Clamped with 408 N between two steel plates, this disc holds a motor shaft at 10 N m while the power is off; released, it turns at up to 3,000 rpm with 0.15 mm of total play. It slides on a steel hub with twelve splines, 31 mm over the tips and 27 mm at the roots, each 2.8 mm wide at the tip and 4.6 mm at the root. Measured from the disc's front face, the full splines reach 5.3 mm to the rear. The rear plate has a 58 mm hole, and fixed posts leave 79.5 mm of diameter free. The disc is pushed onto the hub blind, front face first. 10,000 a year.

Torque wants a large radius, so the linings lie at the rim, from 66 to 78.5 mm, with 0.5 mm a side to the posts. At a 36 mm mean radius and friction of 0.35, two faces give 408 x 2 x 0.35 x 0.036 = 10.3 N m. The pressure is 408/1,419 = 0.29 MPa.

The whole disc is filled phenolic, hot pressed, so no lining has to be bonded on. Inside the linings the web is 0.4 mm lower on each side and never rubs. The linings are faced to 3.0 mm, because their thickness sets the play.

Three millimetres is short for splines, so a 38 mm boss rises to 5 mm, into the rear plate's hole. If only 1 mm of each flank bears, 10 N m presses about 15 MPa. The splines are broached to 0.06 mm a flank, and chamfered at the front to find the hub.

The model, in CadQuery:

```python
"""Friction disc. stock: on the linings and in the splines, as pressed."""

import math
import cadquery as cq

DISC_T = 3
DISC_D = 78.5
LINING_BORE = 66
LINING_STEP = 0.4
DISC_BOSS = (38, 5)  # round its splines: diameter, and height over the front lining
SPLINES, SPLINE_TIP, SPLINE_ROOT, SPLINE_WIDTHS = 12, 31, 27, (2.8, 4.6)  # a tooth's width at its tip and root
FLANK_PLAY, TIP_PLAY = 0.06, 0.2  # 0.5 degrees of backlash; the front steel plate's play on the fixed posts adds 0.3 beyond half the brake's torque
DISC_CHAMFER = (0.4, 0.5, 0.8)


def turn(point, angle):
    c, s = math.cos(math.radians(angle)), math.sin(math.radians(angle))
    return (point[0] * c - point[1] * s, point[0] * s + point[1] * c)


def spline_corners(flank=0, radial=0):
    """The hub's outline, grown so far square to the flanks and at the tips and roots."""
    (narrow, wide), depth = SPLINE_WIDTHS, (SPLINE_TIP - SPLINE_ROOT) / 2
    slope = (wide - narrow) / 2 / depth
    root, tip, grown = SPLINE_ROOT / 2 + radial, SPLINE_TIP / 2 + radial, flank * math.hypot(1, slope) - radial * slope
    tooth = [(root, -wide / 2 - grown), (tip, -narrow / 2 - grown), (tip, narrow / 2 + grown), (root, wide / 2 + grown)]
    return [turn(p, 360 * k / SPLINES) for k in range(SPLINES) for p in tooth]


def spline(z, flank=0, radial=0):
    wire = cq.Wire.makePolygon(spline_corners(flank, radial), close=True)
    return cq.Sketch().face(wire).vertices().fillet(0.5).reset().moved(cq.Location((0, 0, z)))


stock = 0

rim, lining, low, high, front, rear = DISC_D / 2, LINING_BORE / 2, LINING_STEP, DISC_T - LINING_STEP, -stock, DISC_T + stock
(boss, top), (flank, radial, length) = DISC_BOSS, DISC_CHAMFER
boss_foot = boss / 2 + top - high

disc = (
    cq.Workplane("XZ")
    .polyline([(0, low), (lining - LINING_STEP, low), (lining + stock, front), (rim - 0.1, front), (rim, DISC_T / 2), (rim - 0.1, rear), (lining + stock, rear), (lining - LINING_STEP, high),
               (boss_foot, high), (boss / 2, top), (0, top)])
    .close()
    .revolve(360, (0, 0), (0, 1))
    .edges("%CIRCLE")
    .filter(lambda e: abs(e.radius() - boss_foot) < 1e-4)
    .fillet(2)
)

bore = cq.Workplane("XY").placeSketch(spline(0, FLANK_PLAY - stock, TIP_PLAY - stock)).extrude(top)
lead_in = (
    cq.Workplane("XY")
    .placeSketch(
        spline(low, FLANK_PLAY + flank, TIP_PLAY + radial),
        spline(low + length, FLANK_PLAY - stock, TIP_PLAY - stock),
    )
    .loft(ruled=True)
)

result = disc.cut(bore).cut(lead_in)
```
